Robot cabinets need removable shelves that staff lift out through the side door for cleaning.

- Load: 10 kg in a box with a flat base of 330 × 300 mm
- Sag: at most 2 mm
- The shelf lies on two ledges, on the front and rear walls, 455 mm apart. Each ledge reaches 42 mm out from its wall
- From 27 mm off the wall to its tip, a ledge is 343 mm wide; nearer the wall it widens to 352 mm
- Doorway: 415 mm wide, in the side wall
- The shelf must not slide off while the robot brakes or turns, and must come out without tools
- Space across the cabinet: 354 mm
- Wiped with household cleaners; 600 a year

Between the ledges' tips the shelf spans 455 − 84 = 371 mm. A flat 2 mm aluminium sheet would sag about 4 mm under 10 kg spread over it. Folding both long edges down by 12 mm raises the section to about 1,930 mm⁴: the lips then sag 0.5 mm, the sheet between them an estimated 1 mm more, and with the load on only 300 mm of the span, stress at the lips' edge is 30 MPa, well within 5052-H32.

The same lips hold the shelf. They hang outside the ledges' narrow tips with 2.5 mm of play at each side, and their ends meet the wider roots after 1.5 mm. Lifting it by a little over 10 mm frees it.

At 398 mm long it passes the 415 mm doorway and still rests on 13.5 mm of each ledge. It is 352 mm wide. Laser cutting and two equal folds make it, and powder coating stands up to wiping.

The model, in build123d:

```python
"""Shelf."""

from functools import cache
from build123d import *

SHELF_T = 2
SHELF_EDGE = 12
SHELF_L = 398
SHELF_X = 176


def folded(points, t, r=None):
    """Section of a sheet with square bends: the points lie on one face, the metal to their left."""
    r = r or t
    ways = [(Vector(b) - Vector(a)).normalized() for a, b in zip(points, points[1:])]
    left = [Vector(-w.Y, w.X) * t for w in ways]
    shifts = [left[0], *(a + b for a, b in zip(left, left[1:])), left[-1]]
    near = [Vector(p) for p in points]
    far = [p + s for p, s in zip(near, shifts)]
    with BuildSketch() as section:
        Polygon(*near, *far[::-1], align=None)
        for a, b, p, q in zip(ways, ways[1:], near[1:], far[1:]):
            inside, outside = (q, p) if a.cross(b).Z > 0 else (p, q)
            fillet(section.vertices().sort_by_distance(outside)[0], r + t)
            fillet(section.vertices().sort_by_distance(inside)[0], r)
    return section.sketch


def fold_along(points, t, y0, y1):
    """A bent sheet whose section (x, z) runs from y0 to y1."""
    extrude(Plane.XZ.offset(-y0) * folded(points, t), y1 - y0, dir=(0, 1, 0))


@cache
def make_shelf():
    """It lies on two ledges, whose noses stand between its edges; z = 0 on its top."""
    with BuildPart() as shelf:
        fold_along([(SHELF_X, -SHELF_EDGE), (SHELF_X, 0), (-SHELF_X, 0), (-SHELF_X, -SHELF_EDGE)], SHELF_T, -SHELF_L / 2, SHELF_L / 2)
    return shelf.part


result = make_shelf()
```
